- Heights are taken outward from the mid-plane of a drive wheel. This standing plate supports the wheel on the motor's side and keeps the gear grease in.
- Arm: contact face at 32.5, bore 95 mm right through, six M8 screws with thread lock on a 120 mm circle, reaching in to 24.3.
- Wheel bearing: 110 mm bore, 7.5 to 23.5, slid on by hand, 1.65 kN, briefly 3.5 kN on bumps. Turning lip seal: 135 mm bore, 24 to 31.
- Three planets at radius 33: gear wheels 55 mm across that reach out to 6.5, hubs 26 mm across, shims bearing at 11.5, needle bearings 14 × 10. Peak 0.83 kN each.
- Three 10 mm sleeves at radius 34.5, midway between planets, end at 14.5. Their M6 screws reach 25 and pull the hub together.
- Input shaft: 15 mm seal land from 20 to 34, seal 26 × 7. A 30 mm coupling turns from 34 outward.
- Grease must be filled and drained here with the hub closed.
- Yearly need: 300.

Wheel load, planet forces and grease sealing meet in one round piece. It is turned from 7075 bar, and its off-centre seats are bored on the mill. The stronger alloy suits the short M8 threads. These run through to the space behind the wheel bearing, so the screws' thread lock also keeps grease from creeping out.

The inner face lies at 11.5 mm, inside a shallow 96 mm cup that clears the planets' hubs by 2 mm. The wheel bearing has 0.02 mm of play on its seat. Behind it are the 135 mm seal land and a 95 mm pilot, 5 mm long, that centres the plate in the arm. Bare 7075 has about 150 HB, half the 30 HRC (some 290 HB) that a lip seal needs: the turning lip would wear a groove and let grease out. The land is therefore turned to 134.95 mm and hard anodised to some 400 HV (about 40 HRC), with the other seats and the threads masked. The layer is 0.05 mm thick and half of it grows outward, which brings the land to 135 mm. It is then polished to Ra 0.2 to 0.8 µm.

The sleeves stand in 3 mm sockets. Below each, M6 thread runs 12.5 mm deep, of which the screw uses 10.5. The needle bearings are pressed into 13.97 mm seats.

In the middle, a 20 mm passage leads to the 26 mm seal seat, then a 34 mm room gives the coupling 2 mm all round. Two M10 × 1 plug holes face each other at radius 38, between planets and sleeves. The upper one fills the hub and the lower one drains it.

The part in build123d (millimetres):

```python
"""Motor plate."""

import functools
import math
from build123d import *

EDGE = 0.5  # lead-in chamfer
PRESS = 0.03  # interference of a press fit
SLIP = 0.04  # clearance of a pilot or a plain bearing, off the shaft
PITCH = {3: 0.5, 4: 0.7, 5: 0.8, 6: 1, 8: 1.25}  # ISO metric coarse
TAP_DRILL = {3: 2.5, 4: 3.3, 5: 4.2, 6: 5, 8: 6.8}
ARM_INNER = 30
ARM_RELIEF = 2.5
ARM_PCD = 120
ARM_SCREWS = 6
HUB_MODULE = 1
SUN_TEETH = 12
WHEEL_TEETH = 54
PLANETS, PLANET_R = 3, HUB_MODULE * (SUN_TEETH + WHEEL_TEETH) / 2
HUB_BEARING, HUB_BEARING_Z, HUB_BEARING_PLAY = (110, 140, 16), 7.5, 0.02  # 61822: the turning outer ring is pressed in, N7; the standing inner ring slides on, g6, so that the plate goes in and comes out by hand
HUB_SEAL, HUB_SEAL_Z = (135, 150, 7), 24  # the land's finished size: turned to 134.95, hard anodised 0.05 thick, polished to Ra 0.2 to 0.8
PLATE_FACE, PLATE_MOUTH, PLATE_CUP_D, PLATE_SHOULDER_D, PLATE_PILOT_D = ARM_INNER + ARM_RELIEF, 8.5, 96, 118, 95
MOTOR_PLATE_FLOOR = 11.5
MOTOR_PLATE_END = 37.5
NEEDLE = (10, 14, 10)
NEEDLE_SEAT = 11.5
SLEEVE_R = 34.5
SLEEVE_D = 10
SLEEVE_IN = 3
SLEEVE_THREAD = 12.5
FILLER_PCD = 76
FILLER_D = 10
FILLER_PITCH = 1
FILLER_THREAD = 10
SUN_SEAL = (15, 26, 7)
SUN_SEAL_Z = 23
SUN_PASSAGE_D = 20
COUPLING_ROOM_D = 34


def polar(r, angle):
    return (r * math.cos(math.radians(angle)), r * math.sin(math.radians(angle)))


def circle_of(pcd, count, start=0):
    return [polar(pcd / 2, start + 360 * k / count) for k in range(count)]


ARM_HOLES = circle_of(ARM_PCD, ARM_SCREWS, 90)
NEEDLE_HOLES, SLEEVE_HOLES = circle_of(2 * PLANET_R, PLANETS), circle_of(2 * SLEEVE_R, PLANETS, 180 / PLANETS)
FILLER_HOLES = circle_of(FILLER_PCD, 2, 90)
UP = (Align.CENTER, Align.CENTER, Align.MIN)
DOWN = (Align.CENTER, Align.CENTER, Align.MAX)
FLIP = Rot(180, 0, 0)


def half_section(*corners):
    """Half a turned section. A corner is (diameter, z), or (diameter, z, chamfer); a negative chamfer is a radius."""
    with BuildSketch(Plane.XZ) as section:
        Polygon(*[(c[0] / 2, c[1]) for c in corners], align=None)
        for d, z, size in (c for c in corners if len(c) == 3):
            corner = section.vertices().sort_by_distance((d / 2, z, 0))[0]
            chamfer(corner, size) if size > 0 else fillet(corner, -size)
    return section.sketch


def drill_section(d, depth):
    return half_section((0, 0), (d, 0), (d, -depth), (0, -depth - d / 2 / math.tan(math.radians(59))))


def pilot_depth(size, depth):
    return depth + 2 * PITCH[size]


@functools.cache
def blind_hole(d, depth):
    """A drilled hole with its point, down from z = 0."""
    with BuildPart() as hole:
        revolve(drill_section(d, depth), Axis.Z)
    return hole.part


@functools.cache
def tapped_hole(size, depth):
    """A blind thread, down from z = 0, and its tap drill."""
    with BuildPart() as hole:
        Cylinder(size / 2, depth, align=DOWN)
        add(blind_hole(TAP_DRILL[size], pilot_depth(size, depth)))
    return hole.part


def at(points, z):
    return [(x, y, z) for x, y in points]


def under(points, z):
    """Places for holes that go up into a face that looks down."""
    return [Pos(x, y, z) * FLIP for x, y in points]


def plain_plate(floor, end, sleeve_seat):
    """The plate before its middle is bored: bearing seat, seal land, flange, pilot, and the seats of the planets and sleeves."""
    seat, shoulder, pilot = HUB_BEARING[0] - HUB_BEARING_PLAY, HUB_BEARING_Z + HUB_BEARING[2], PLATE_PILOT_D - SLIP
    with BuildPart() as plate:
        revolve(half_section((0, floor), (PLATE_CUP_D, floor), (PLATE_CUP_D, PLATE_MOUTH, EDGE), (seat, PLATE_MOUTH, 1), (seat, shoulder), (PLATE_SHOULDER_D, shoulder), (PLATE_SHOULDER_D, HUB_SEAL_Z),
                             (HUB_SEAL[0], HUB_SEAL_Z, 1), (HUB_SEAL[0], PLATE_FACE, 1), (pilot, PLATE_FACE), (pilot, end, EDGE), (0, end)), Axis.Z)
        with Locations(*at(ARM_HOLES, shoulder)):
            Cylinder(4, PLATE_FACE - shoulder, align=UP, mode=Mode.SUBTRACT)
        for points, d, depth in ((NEEDLE_HOLES, NEEDLE[1] - PRESS, NEEDLE_SEAT), (SLEEVE_HOLES, SLEEVE_D, sleeve_seat)):
            with Locations(*at(points, floor)):
                Cylinder(d / 2, depth, align=UP, mode=Mode.SUBTRACT)
    return plate.part


seat, floor, mouth = SUN_SEAL[1], MOTOR_PLATE_FLOOR, SUN_SEAL_Z + SUN_SEAL[2]
with BuildPart() as plate:
    add(plain_plate(floor, MOTOR_PLATE_END, SLEEVE_IN))
    revolve(half_section((0, floor), (SUN_PASSAGE_D, floor), (SUN_PASSAGE_D, SUN_SEAL_Z), (seat, SUN_SEAL_Z), (seat, mouth, EDGE), (COUPLING_ROOM_D, mouth), (COUPLING_ROOM_D, MOTOR_PLATE_END - EDGE),
                         (COUPLING_ROOM_D + 1, MOTOR_PLATE_END), (0, MOTOR_PLATE_END)), Axis.Z, mode=Mode.SUBTRACT)
    with Locations(*under(SLEEVE_HOLES, floor + SLEEVE_IN)):
        add(tapped_hole(6, SLEEVE_THREAD), mode=Mode.SUBTRACT)
    with Locations(*at(FILLER_HOLES, MOTOR_PLATE_END)):
        CounterBoreHole((FILLER_D - FILLER_PITCH) / 2, FILLER_D / 2, FILLER_THREAD)

result = plate.part
```
